- Drive wheel of a classroom robot, seen from outside; it carries a separate rubber tyre.
- Distances inward from its outer face.
- Axle: 3 mm, knurled, from 0 to a 4 mm shoulder at 9. It is pressed in from the inner side and ends flush with the face.
- Tyre: a rubber band 8 wide, bore 45 and 51 across when relaxed, centred at 7. It must stay on when the robot turns on the spot.
- Behind the wheel: a fixed bearing stub 7 mm wide starts at 18, and the chassis at 18.5.
- Axle height above the floor: about 25.5.
- Load: 2.3 N on the tread, 0.11 N m when held.
- 4,000 a year, same part on both sides.

The tyre must not creep off sideways, so it lies in a groove 8 mm wide and 0.5 mm deep. The groove's floor is 47 mm across, which stretches the 45 mm band by 4 %. The edges beside it stand at 48 mm.

ABS is moulded as a cup, 14 mm deep and open toward the robot. The outside is a plain disc, and the 1.5 mm face and 1.2 mm rim cool evenly. The groove is an undercut, so two slides in the mould form it.

The hub is 7 mm wide and 9 mm long, ending where the axle's shoulder stops it. Its 2.98 mm bore runs right through, which lets the axle end flush. About 2 mm of wall surrounds the press fit.

Six ribs, 1.2 mm thick and 6 mm high, tie hub to rim and carry the press force into the face. The wheel's inner edge stays 4 mm away from the bearing stub.

CAD program (build123d, mm):

```python
"""Wheel. A cup, closed on the outside, with a groove for the tyre: z runs inward from its face."""

from math import radians, tan
from build123d import *

THIN_WALL = 1.5
DRAFT = 0.6
LEAD_IN = 0.3
ROOT_R = 0.5
PRESS_BORE = 2.98
WHEEL_D = 48
WHEEL_W = 14
WHEEL_EDGE_R = 0.8
RIM_DRAFT = 1
HUB_D, HUB_L, RIB_COUNT, RIB_T, RIB_H, RIM_T = 7, 9, 6, 1.2, 6, 1.2
GROOVE_D = 47  # the tyre lies in it
TYRE_W = 8


def corners(sketch, test):
    return [v for v in sketch.vertices() if test(v.X, abs(v.Y))]


def near(a, b):
    return abs(a - b) < 0.01


def mouth(bore):
    """The chamfer of a bore in a face that looks up."""
    return Solid.make_cone(bore / 2, bore / 2 + LEAD_IN, LEAD_IN, Plane.XY.offset(-LEAD_IN))


def drafted(diameter, height):
    """A round boss or core, with draft from its root."""
    return Solid.make_cone(diameter / 2, diameter / 2 - height * tan(radians(DRAFT)), height)


band, inside = (WHEEL_W - TYRE_W) / 2, GROOVE_D / 2 - RIM_T
face_r, floor_r = WHEEL_D / 2 - band * tan(radians(RIM_DRAFT)), inside - (WHEEL_W - THIN_WALL) * tan(radians(DRAFT))
with BuildPart() as wheel:
    with BuildSketch(Plane.XZ) as section:
        Polygon((0, 0), (face_r, 0), (WHEEL_D / 2, band), (GROOVE_D / 2, band), (GROOVE_D / 2, band + TYRE_W), (WHEEL_D / 2, band + TYRE_W),
                (WHEEL_D / 2, WHEEL_W), (inside, WHEEL_W), (floor_r, THIN_WALL), (0, THIN_WALL), align=None)
        fillet(corners(section, lambda r, z: r > 0 and near(z, 0)), WHEEL_EDGE_R)
    revolve(axis=Axis.Z)
    add(drafted(HUB_D, HUB_L))
    fillet(wheel.edges().filter_by(lambda e: e.geom_type == GeomType.CIRCLE and near(e.arc_center.Z, THIN_WALL)), ROOT_R)
    for k in range(RIB_COUNT // 2):
        with BuildSketch(Plane.XY.offset(THIN_WALL)):
            Rectangle(GROOVE_D - RIM_T, RIB_T, rotation=k * 360 / RIB_COUNT)
        extrude(amount=RIB_H, taper=RIM_DRAFT)
    with Locations((0, 0, HUB_L)):
        Hole(PRESS_BORE / 2)
        add(mouth(PRESS_BORE), mode=Mode.SUBTRACT)

result = wheel.part
```
